- Holds a lidar and the antenna saucer above it on the roof of a driverless sweeper.
- Datum: top face of the base plate, z = 0, on the mast's axis. The plate has a 20 mm hole there.
- The lidar's round seat has its underside at z = 194. Three screws enter it from below on a 40 mm radius, with heads 9.5 mm across.
- Two sensor leads climb beside the mast; stay within 39 mm of the axis.
- Load: about 2 kg on top, and a person leaning on the saucer with 200 N sideways at z = 324. Bending of the mast itself may tilt the lidar by 0.1° at most.
- It stands under a plastic pedestal, damp but out of the rain, −20 to 45 °C.
- 200 a year.

The lean gives 200 × 0.324 = 65 N m at the foot, from any direction, so a round tube is the natural section. I take 60 × 2 mm in S235. Its section modulus is 5,100 mm³, which makes 13 MPa. Strength is no issue; tilt is what matters, and under that push the top turns by about 0.02°.

The diameter is set from outside. The leads allow a radius of 39 mm, and the screw heads begin at 35. A radius of 30 leaves 5 mm for the weld under the seat.

The tube is sawn square at both ends to 194 mm, so the seat comes out level without machining. It is welded to base plate and seat, then powder coated. It needs no holes of its own: the base plate's 20 mm hole vents it during welding and coating.

The model, in CadQuery:

```python
"""Mast."""

import cadquery as cq

LIDAR_Z = 1475
POST = (30, 30, 2)
POST_TOP = 1240
MAST_D = 60
MAST_PLATE = (120, 470, 6)
MAST_FOOT = POST_TOP + POST[1] + MAST_PLATE[2]

d = MAST_D
wall = 2
length = LIDAR_Z - 5 - MAST_FOOT

result = cq.Workplane("XY").circle(d / 2).circle(d / 2 - wall).extrude(length)
```
